Inside a pool cleaner, a 10 mm cable runs along the chassis wall towards its plug. It needs holding at one point so that movement of the cable doesn't reach the plug; hard pulls are taken further up. Two posts, 26 mm apart across the cable, end in one plane, with pilots for 3.5 mm screws. Midway between them a rib 2.4 mm wide crosses under the cable, its crest 5.5 mm below that plane. The side panel leaves 11 mm above the plane. The place is flooded with chlorinated or salt water, and 40,000 are needed a year.

A bridge over the cable on two screws does this job. Glass-filled PP keeps its stiffness in water, and the shape has no undercut, so a plain two-plate mould makes it.

The plate is 36 x 12 x 3 mm, with two 3.85 mm holes at the posts' pitch. In the middle it arches into a saddle with a 3 mm wall and a groove of 4.7 mm radius, slightly under the cable's own 5, so it grips along its full 12 mm. The groove's crest lies 3 mm above the posts' plane. With the rib's crest 5.5 below, that leaves 8.5 mm for a 10 mm cable: the jacket is pinched by 1.5 mm, which resists sliding. The posts stop the plate, so the screws can't crush the cable further. The saddle stands 6 mm high, inside the 11 mm allowed.

The model, in CadQuery:

```python
"""Cable clamp."""

import cadquery as cq

CLEAR = 1.1
SMALL_SCREW = 3.5
CABLE_D = 10
CLAMP_PITCH = 26

r, sunk = CABLE_D / 2 - 0.3, -1.7

saddle = (
    cq.Workplane("XZ", origin=(0, 0, sunk))
    .circle(r + 3)
    .extrude(6, both=True)
    .intersect(cq.Workplane("XY").box(20, 12, 10, centered=(True, True, False)))
)
cable = cq.Workplane("XZ", origin=(0, 0, sunk)).circle(r).extrude(6, both=True)

clamp = (
    cq.Workplane("XY")
    .box(CLAMP_PITCH + 10, 12, 3, centered=(True, True, False))
    .edges("|Z")
    .fillet(3)
    .faces(">Z")
    .workplane(origin=(0, 0, 3))
    .pushPoints([(-CLAMP_PITCH / 2, 0), (CLAMP_PITCH / 2, 0)])
    .hole(CLEAR * SMALL_SCREW)
    .union(saddle)
    .cut(cable)
)

result = clamp
```
